- Covers the motor's pulley on a robot's belt drive against grit and fingers. It comes off when the belt is tensioned.
- Datum: the sprocket's axis; x points to the motor's axis, heights are from the side plate (3 mm aluminium).
- Pulley at x = 61.8, up to 63.3 once tensioned: flanges 28 mm across up to height 13, hub of 17 mm up to height 20.
- Three motor screw heads, 5.7 mm across and 1.7 high, sit 17.5 mm from the pulley's axis: above, below and behind. They move with it.
- The belt arrives from the sprocket at heights 2.3 to 11.3, out of a tray that ends 45.6 mm from the datum.
- A ring of 90 mm turns about the datum at heights 12 to 15. Eight notches for the track, 7.1 mm deep and 12 mm wide, open in its rim.
- A fixed block stands 83 mm behind the datum, measured level; x slopes 9° down toward the motor.
- Wet and muddy; 200 a year.

A closed cap with ears and a cut-away front is easy to print and awkward to make otherwise, so it is PETG, printed on its foot, with support under the roof and the front wall, which both start in mid-air.

Inside it is 21 mm high, 1 mm above the hub. Its round end has a radius of 15.3 mm about x = 63.3, so the pulley's flange keeps 1.3 mm even with the belt fully tensioned. Walls and roof are 2 mm.

The side toward the sprocket is cut to a radius of 45.8 mm, which leaves 0.8 mm to the turning ring. There a short front wall closes only heights 14.3 to 21. Below it the belt passes, and the pulley's flange, whose edge comes right up to the wall, stays free.

Where one of the ring's notches passes, the gap opens to 7.9 mm. Grit gets in there and must be brushed out whenever the hood is off, and a fingertip can be caught between notch and hood. So the hood as drawn misses its task of keeping out grit and fingers. Its front wall must get an apron as wide as the hood, at heights 16 to 18, that reaches in over the ring to a radius of 36 mm. That is 1 mm above the ring and 1.9 mm past the notches' floor, which lies at 37.9 mm. The hood must then be tilted to come out past the sprocket's outer ring. A notch can still catch a fingertip at the apron's edges, so the robot must be switched off before anyone reaches in.

The foot is 3.6 mm thick and spreads over two of the motor's screws; the third sits under the end wall. Slotted pockets, 2 mm deep, clear their heads wherever the motor has been set; the third one opens through that wall. Two M3 screws at x = 75.5, 19 mm either side of the belt's line, hold the hood, so it comes off without touching the motor.

The model, in build123d:

```python
"""Pulley hood. Closes the guard over the motor's pulley. It comes off to tension the belt"""

import cmath
import math
from build123d import *

PLATE = 3.04
M3_CLEAR = 3.4
RING_D = 90
BELT_CENTRES = 61.76
BELT_ADJUST = (-2, 1.5)  # the motor slides in this far to take the belt on, and out this far to tension it
MOTOR_BOLTS = 35
GUARD_RS = (24.7, 15.3)
GUARD_HEIGHTS = (11.3, 21)
GUARD_END = RING_D / 2 + 0.6
GUARD_FOOT = 3.6
HOOD_WALL = 2
HOOD_SCREWS = [(75.5, -19), (75.5, 19)]
CUT = Mode.SUBTRACT


def polar(radius, angle, centre=(0, 0)):
    return centre[0] + radius * math.cos(math.radians(angle)), centre[1] + radius * math.sin(math.radians(angle))


def wrapped(circles, plane=Plane.XY):
    """The outline of a band laid counter-clockwise round circles (x, y, r); it passes inside those of negative radius."""
    spans, point = [], lambda p: Vector(p.real, p.imag)
    for (x0, y0, r0), (x1, y1, r1) in zip(circles, circles[1:] + circles[:1]):
        a, b = complex(x0, y0), complex(x1, y1)
        way = cmath.rect(1, cmath.phase(b - a) - math.asin((r1 - r0) / abs(b - a)))
        spans.append((point(a - 1j * way * r0), point(b - 1j * way * r1), point(way)))
    edges = []
    for (start, end, way), following in zip(spans, spans[1:] + spans[:1]):
        edges += [Edge.make_line(start, end), Edge.make_tangent_arc(end, way, following[0])]
    return Face(Wire(edges)).moved(plane.location)


def discs(points, d, plane=Plane.XY):
    return [Face(Wire.make_circle(d / 2, Plane(plane.from_local_coords(p), plane.x_dir, plane.z_dir))) for p in points]


def motor_screws():
    """Along the belt: above, below and behind the motor's shaft."""
    return [polar(MOTOR_BOLTS / 2, angle, (BELT_CENTRES, 0)) for angle in (90, -90, 0)]


def motor_slot(centre, d, start=BELT_ADJUST[0]):
    """What a round thing sweeps as the motor slides; x runs along the belt."""
    return wrapped([(centre[0] + shift, centre[1], d / 2) for shift in (start, BELT_ADJUST[1])])


def guard_band(extra):
    return wrapped([(0, 0, GUARD_RS[0] + extra), (BELT_CENTRES + BELT_ADJUST[1], 0, GUARD_RS[1] + extra)])


(rim, cap), start = GUARD_HEIGHTS, GUARD_END + 0.2
above, below, _ = motor_screws()
with BuildPart() as hood:
    extrude(guard_band(HOOD_WALL), cap + HOOD_WALL)
    extrude(wrapped([(*below, 6.5), *[(*ear, 4) for ear in HOOD_SCREWS], (*above, 6.5)]), GUARD_FOOT)
    extrude(guard_band(0), cap, mode=CUT)
    with BuildSketch(Plane.XY.offset(rim + PLATE)):  # its front wall, outboard of the pulley's flange
        add(guard_band(0))
        Circle(start + 2, mode=Mode.INTERSECT)
    extrude(amount=cap - rim - PLATE)
    Hole(start)
    for screw in motor_screws():
        extrude(motor_slot(screw, 6.4), 2, mode=CUT)
    extrude(discs(HOOD_SCREWS, M3_CLEAR), GUARD_FOOT, mode=CUT)

result = hood.part
```
